An ion source's electrodes are stacked on three earthed M3 screws. An insulator must keep each screw from touching the live and floating plates it passes.

Heights are from the upper face of the live anode support.
- Going down: support 2 mm, ceramic spacer 2 mm, floating plate 2 mm, ceramic spacer 2 mm, then earthed metal. The holes on the axis are 5 mm, but 3.4 mm in the earthed metal.
- On top: a 7 mm steel washer under the screw's head, pressed down with 60 N. Keep it 2 mm off the support.
- A live bay 10.5 mm wide surrounds the head.
- A fourth insulator guides a live 3.06 mm rod through the floating plate. Its top part fills the 2 mm between that plate and the support. The earthed metal there has a 5 mm hole, 1 mm deep, and then a 7 mm one.
- 300 V, near 1,000 °C, vacuum. Metal sputters upward from the floating plate and must not coat a continuous path.
- 600 a year in all.

Only a ceramic insulates near 1,000 °C, and 60 N of pure compression suits it. The bush is alumina, pressed along its axis and fired.

A 4.8 mm neck fits the 5 mm holes. It is 7.5 mm long: 6 mm to pass support, spacer and floating plate, and 1.5 mm into the lower spacer, so no plate faces the bare screw. On the screws it stops 0.5 mm short of the earthed metal, so the load stays on the head; round the rod it runs on through the earthed 5 mm hole and insulates it there. The 3.3 mm bore takes the M3 screw or the 3.06 mm rod and leaves a 0.75 mm wall.

The head is 2 mm high, which sets both the washer's distance and the fourth bush's gap. Its lower half is 9 mm wide, its upper half 7 mm. The ledge between them faces up, away from the sputtering plate, so it stays bare and breaks a conducting film. Under the 7 mm washer the pressure is 60 / 30 = 2 MPa.

The part in OpenSCAD (millimetres):

```openscad
// Long bush.

$fn = 96;

BUSH_D = 9;
BUSH_NECK = 4.8;
BUSH_BORE = 3.3;
GAP = 2;
STEP_D = 7;
LEDGE_H = 1;
LONG_NECK = 7.5;
eps = 0.01;

module stepped_ring() {
    cylinder(d = BUSH_D, h = LEDGE_H);
    cylinder(d = STEP_D, h = GAP);
}

module bush() {
    difference() {
        union() {
            stepped_ring();
            translate([0, 0, -LONG_NECK])
                cylinder(d = BUSH_NECK, h = LONG_NECK + LEDGE_H / 2);
        }
        translate([0, 0, -LONG_NECK - eps])
            cylinder(d = BUSH_BORE, h = LONG_NECK + GAP + 2 * eps);
    }
}

bush();
```
